Seal the joint between an air duct and its flat lid. The duct runs at 2.4 kPa below the room's pressure, and a leak costs the product its hold.

Datum is the duct's rim, z = 0, about its centre. The lid's face lies at z = 1.0, set by screw bosses. The rim is about 1.5 mm wide all round. Its inner edge is the outline of a circle of radius 35.3 joined with a rectangle 53.8 wide (x) and 106.6 long (y), less two circles of radius 28.4 centred at y = ±73.5. The lid is screwed down once in production and perhaps again in repair; it may sit 0.3 mm off to any side. The air is damp. 50,000 a year.

A closed line in one plane, soft, and thin: closed-cell foam, cut on a steel-rule die. Closed cells keep damp air from creeping through. An adhesive back holds it to the lid, so it can't fall into the duct while the lid is lowered.

Thickness follows from the 1.0 mm gap. Foam of 1.5 mm is squeezed by a third, which takes up a rim that isn't quite flat and doesn't load the lid much.

The band is 3.2 mm wide and follows the rim's outline. It reaches about 0.9 mm past the rim inside and 0.8 outside, so a lid that sits 0.3 mm off still seals on the rim's full width. It also makes the loop strong enough to be peeled from its liner and laid in one piece.

CAD program (build123d, mm):

```python
"""Duct gasket."""

from functools import cache
from build123d import *

DISC_Y = 73.5
GEAR_TUB_R = 26.7
DUCT_WALL = 1.9
DUCT_R, DUCT_HALF, DUCT_END_Y = 37, GEAR_TUB_R + DUCT_WALL, 55
GASKET_T, GASKET_IN, GASKET_OUT = 1.5, 0.7, 2.5


def both_ends(spots):
    return [(s * x, s * y) for s in (1, -1) for x, y in spots]


def duct_air(grow):
    """The plan of the air in the duct, grown into its walls."""
    inset = DUCT_WALL - grow
    with BuildSketch() as air:
        Circle(DUCT_R - inset)
        RectangleRounded(2 * (DUCT_HALF - inset), 2 * (DUCT_END_Y - inset), 3.5 - inset)
        with Locations(*both_ends([(0, DISC_Y)])):
            Circle(GEAR_TUB_R + inset, mode=Mode.SUBTRACT)
    return air.sketch


@cache
def make_duct_gasket():
    with BuildPart() as gasket:
        extrude(duct_air(GASKET_OUT), GASKET_T)
        extrude(duct_air(-GASKET_IN), GASKET_T, mode=Mode.SUBTRACT)
    return gasket.part


result = make_duct_gasket()
```
